A lamp closes the outer end of each arm on a spraying drone. This piece carries its board and lens. z runs outward from the face nearest the motor's clamp, which is 1 mm away.

- Arm tube: 50 mm outside, ends at z = 14; 3.4 mm cross holes at z = 8, on ±y.
- Lamp board: 44 mm disc at z = 33, M3 screws at x = ±16, a plug in the middle of its back.
- Two thin leads come out of the tube through a grommet for a 10 mm hole.
- Lens: a cap of 56.4 mm bore and 61.4 mm outside, with its rim at z = 20 and M3 screws at z = 24.5, on ±y.
- O-ring, 53 x 1.5 mm, between lens and this piece.

Water must not reach the board, whether past the lens or through screw holes. 800 a year.

A stack of round fits on one axis makes this a lathe job, turned from both ends in 6061 and tapped in a jig.

The rear is a 50.1 mm socket, 14 mm deep, that slips over the tube. Two M3 screws go through its wall into the tube's holes. Between raised bands at each end, the 62 mm body is turned down to 59 mm.

The front is a 56 mm spigot for the lens. Its groove squeezes the O-ring from 1.5 to about 1.2 mm.

The head behind the board is 12 mm thick, from z = 21 to 33. That depth keeps the threads for board and lens blind, so their screws open no path for water. Its only opening is the 10 mm hole in the middle, which takes the grommet and the board's plug.

The part in FreeCAD (millimetres):

```python
"""Lamp housing."""

import FreeCAD as App
import Part
from FreeCAD import Vector

TUBE_D = 50
LAMP_R = 31
LAMP_SOCKET = 14
LAMP_BODY = 20
LAMP_FACE = 33
LAMP_SPIGOT_R = 28
LAMP_SCREW_Z = 8
LENS_SCREW_Z = 24.5
LAMP_SEAL_Z = 30
LAMP_BOARD_SCREW = 16
LAMP_WAIST_R, LAMP_WAIST = 29.5, (4.5, 16)  # leaves a raised band at each end of the housing
LAMP_WALL_Z, LAMP_WAY_D, LENS_THREAD, LAMP_BOARD_THREAD = 21, 10, 6.5, 5.5  # the head is thick, so that its threads stay blind
PITCH = {3: 0.5, 4: 0.7, 5: 0.8, 6: 1.0, 8: 1.25}
DOWN = Vector(0, 0, -1)
CLEAR = 1  # holes start this far outside the surface


def hole(point, along, d, depth):
    """A hole from point."""
    return Part.makeCylinder(d / 2, depth + CLEAR, point - along * CLEAR, along)


def blind_thread(point, along, d, depth):
    """A tapped hole, drilled three pitches deeper than its thread."""
    thread = hole(point, along, d, depth)
    return thread.fuse(hole(point, along, d - PITCH[d], depth + 3 * PITCH[d]))


def turned(profile):
    """Revolves corners (r, z) about Z."""
    points = [Vector(r, 0, z) for r, z in profile]
    face = Part.Face(Part.makePolygon(points + points[:1]))
    return face.revolve(Vector(0, 0, 0), Vector(0, 0, 1), 360)


SEAL_GROOVE_R = LAMP_SPIGOT_R - 1.1
start, end = LAMP_WAIST
LAMP_HOUSING = [(TUBE_D / 2 + 0.55, 0), (LAMP_R - 1, 0), (LAMP_R, 1),
                (LAMP_R, start), (LAMP_WAIST_R, start), (LAMP_WAIST_R, end), (LAMP_R, end),
                (LAMP_R, LAMP_BODY), (LAMP_SPIGOT_R, LAMP_BODY), (LAMP_SPIGOT_R, LAMP_SEAL_Z - 1),
                (SEAL_GROOVE_R, LAMP_SEAL_Z - 1), (SEAL_GROOVE_R, LAMP_SEAL_Z + 1), (LAMP_SPIGOT_R, LAMP_SEAL_Z + 1), (LAMP_SPIGOT_R, LAMP_FACE - 1),
                (LAMP_SPIGOT_R - 0.5, LAMP_FACE), (LAMP_WAY_D / 2, LAMP_FACE), (LAMP_WAY_D / 2, LAMP_WALL_Z), (23, LAMP_WALL_Z),
                (23, LAMP_SOCKET), (TUBE_D / 2 + 0.05, LAMP_SOCKET), (TUBE_D / 2 + 0.05, 0.5)]

part = turned(LAMP_HOUSING)
for side in (1, -1):
    inward = Vector(0, -side, 0)
    part = part.cut(hole(Vector(0, side * LAMP_WAIST_R, LAMP_SCREW_Z), inward, 3, 8))
    part = part.cut(blind_thread(Vector(0, side * LAMP_SPIGOT_R, LENS_SCREW_Z), inward, 3, LENS_THREAD))
    part = part.cut(blind_thread(Vector(side * LAMP_BOARD_SCREW, 0, LAMP_FACE), DOWN, 3, LAMP_BOARD_THREAD))

result = part
Part.show(result)
```
